Two of these carry the tyres of a classroom robot car, so we need 6,000 a year. Measure everything from the wheel's middle plane and axis.

The steel shaft comes from the inboard side: 3 mm round with one flat, 2.5 mm across it. It leaves its bearing 26.8 mm inboard and ends 2.5 mm inboard. It brings up to 0.07 N m when the motor stalls, and the wheel carries 2.2 N.

The rubber tyre has a 43.2 mm bore and should sit stretched by about 4 %. Its two beads lie 7.8 to 9.8 mm from the middle plane; between them it is hollow out to 60 mm diameter. The beads must not wander inward.

Pupils push the wheel on and pull it off by hand, without tools. It must stay on when the 440 g car is lifted by one wheel. Dry indoor use.

A push fit avoids a screw, and the shaft's flat carries the torque. The socket takes 11 mm of shaft. At 0.07 N m the pressure on the flat peaks near 16 MPa, which ABS stands.

A plain tight bore would vary too much from moulding to moulding. The socket therefore has 0.04 mm of play, and three slim ribs at its far end are crushed by 0.08 mm each. They centre the wheel and should hold about 45 N, an estimate to be tested, against the car's 4.3 N. Ramps lead the shaft in, and a step stops it.

The rim is 45 mm across, which stretches the tyre by 4 %. A raised band, 47.2 mm in diameter and 15.6 mm wide, keeps the beads at the edges. Five pairs of spokes join rim and nave toward the outer face, and tapered ribs tie them to the long socket.

It is injection moulded. The mould parts outside at the middle of the rim, where the tyre hides the line.

The model, in FreeCAD:

```python
"""Wheel hub."""

import FreeCAD as App
import Part
from FreeCAD import Vector
from math import cos, radians, sin, sqrt, tan

TRACK = 138
RIM_D, RIM_W, RIM_WALL = 45, 19.4, 1.4
BAND_D, BAND_W = 47.2, 15.6  # raised band between the tyre's beads
SPOKE_PAIRS, SPOKE_W, SPOKE_SPLAY = 5, 3, 10
SPOKE_BACK, SPOKE_FACE, NAVE_D, STUD_PCD = 2.5, 5.5, 17.4, 12
SOCKET_D, SOCKET_DEPTH, SOCKET_PLAY, GUSSET_H = 7, 11, 0.04, 4
GRIP_RIB_W, GRIP_RIB_L, GRIP_RAMP, GRIP = 0.5, 3, 1.5, 0.08  # the shaft crushes three round ribs, which centre the wheel and keep it on: about 45 N on and off
GEARBOX_Y = 41.5
SHAFT_D = 3
SHAFT_FLAT = 2.5
SHAFT_L = 25
SOCKET_MOUTH = GEARBOX_Y + SHAFT_L - SOCKET_DEPTH - TRACK / 2
ORIGIN, X, Z = Vector(0, 0, 0), Vector(1, 0, 0), Vector(0, 0, 1)


def d_section(play=0.0):
    """The N20's shaft, with its flat toward +x."""
    r = (SHAFT_D + play) / 2
    x = SHAFT_FLAT - SHAFT_D / 2 + play / 2
    y = sqrt(r**2 - x**2)
    arc = Part.Arc(Vector(x, y, 0), Vector(-r, 0, 0), Vector(x, -y, 0))
    line = Part.LineSegment(Vector(x, -y, 0), Vector(x, y, 0))
    return Part.Face(Part.Wire([arc.toShape(), line.toShape()]))


def turned(points):
    """Solid of revolution about Z from (radius, z) points."""
    points = [Vector(r, 0, z) for r, z in points]
    return Part.Face(Part.makePolygon(points + points[:1])).revolve(ORIGIN, Z, 360)


rim, band, bore, flat = RIM_D / 2, BAND_D / 2, RIM_D / 2 - RIM_WALL, SHAFT_FLAT - SHAFT_D / 2

spoke_h = SPOKE_FACE - SPOKE_BACK - 0.2
top_w = SPOKE_W - 2 * spoke_h / tan(radians(84))
section = Part.makePolygon([Vector(0, -SPOKE_W / 2, 0), Vector(0, SPOKE_W / 2, 0), Vector(0, top_w / 2, spoke_h),
                            Vector(0, -top_w / 2, spoke_h), Vector(0, -SPOKE_W / 2, 0)])
spoke = Part.Face(section).extrude(X * (bore - 5.5))
spoke = spoke.makeFillet(0.8, [e for e in spoke.Edges if e.BoundBox.ZMin > spoke_h - 0.01 and e.Length > SPOKE_W])
spoke_pair = [spoke.rotated(ORIGIN, Z, side * SPOKE_SPLAY).translated(Vector(5, side * 1.2, SPOKE_BACK)) for side in (1, -1)]

# ties the socket to a pair of spokes
sections = []
for length, width, z in ((SOCKET_D / 2, 1.1, SPOKE_BACK - GUSSET_H), (NAVE_D / 2 - 0.5, 1.4, SPOKE_BACK)):
    sections.append(Part.makePolygon([Vector(0, -width / 2, z), Vector(length, -width / 2, z), Vector(length, width / 2, z),
                                      Vector(0, width / 2, z), Vector(0, -width / 2, z)]))
rib = Part.makeLoft(sections, True)

hub = turned([(bore + 0.1, -RIM_W / 2), (rim, -RIM_W / 2), (rim, -BAND_W / 2), (band - 0.1, 0.6 - BAND_W / 2), (band, 0), (band - 0.1, BAND_W / 2 - 0.6),
              (rim, BAND_W / 2), (rim, RIM_W / 2), (bore, RIM_W / 2), (bore - 0.3, SPOKE_FACE), (bore - 1.6, SPOKE_FACE), (bore - 1.8, SPOKE_BACK),
              (bore - 0.1, SPOKE_BACK)])  # rim
hub = hub.makeFillet(0.5, [e for e in hub.Edges if e.BoundBox.ZMin > RIM_W / 2 - 0.01])
parts = [turned([(0, SOCKET_MOUTH), (SOCKET_D / 2, SOCKET_MOUTH), (SOCKET_D / 2 + 0.2, SPOKE_BACK), (NAVE_D / 2, SPOKE_BACK),
                 (NAVE_D / 2 - 0.5, SPOKE_FACE), (0, SPOKE_FACE)])]  # socket and nave

cap = Part.makeCone(3.8, 3.5, 1.2, Vector(0, 0, SPOKE_FACE))  # centre cap
parts.append(cap.makeFillet(0.9, [e for e in cap.Edges if e.BoundBox.ZMin > SPOKE_FACE + 1.1]))
for i in range(SPOKE_PAIRS):
    angle = i * 360 / SPOKE_PAIRS
    for shape in spoke_pair + [rib]:
        parts.append(shape.rotated(ORIGIN, Z, angle))
    stud = Vector(STUD_PCD / 2 * cos(radians(angle)), STUD_PCD / 2 * sin(radians(angle)), SPOKE_FACE)
    parts.append(Part.makeCone(1.1, 0.8, 0.9, stud))  # mock wheel studs
hub = hub.multiFuse(parts).removeSplitter()

# for the N20's 3 mm D shaft
socket = d_section(SOCKET_PLAY).translated(Vector(0, 0, SOCKET_MOUTH)).extrude(Z * SOCKET_DEPTH)
hub = hub.cut(socket)
hub = hub.makeChamfer(0.4, [e for e in hub.Edges if e.BoundBox.ZMax < SOCKET_MOUTH + 0.01 and e.BoundBox.XMax < SHAFT_D / 2 + 0.5])

# core; its step stops the shaft
hub = hub.cut(Part.makeCone(0.9, 0.8, SPOKE_BACK + 1.5 - SOCKET_MOUTH - SOCKET_DEPTH, Vector(0, 0, SOCKET_MOUTH + SOCKET_DEPTH)))

grips = []
for angle, face in ((0, flat), (120, SHAFT_D / 2), (240, SHAFT_D / 2)):  # grip ribs, each with a ramp toward the mouth
    base = Vector(face - GRIP + GRIP_RIB_W / 2, 0, SOCKET_MOUTH + SOCKET_DEPTH - GRIP_RIB_L)
    grip = Part.makeCylinder(GRIP_RIB_W / 2, GRIP_RIB_L, base)
    grip = grip.fuse(Part.makeCone(0, GRIP_RIB_W / 2, GRIP_RAMP, base - Z * GRIP_RAMP))
    grips.append(grip.rotated(ORIGIN, Z, angle))

result = hub.multiFuse(grips).removeSplitter()
Part.show(result)
```
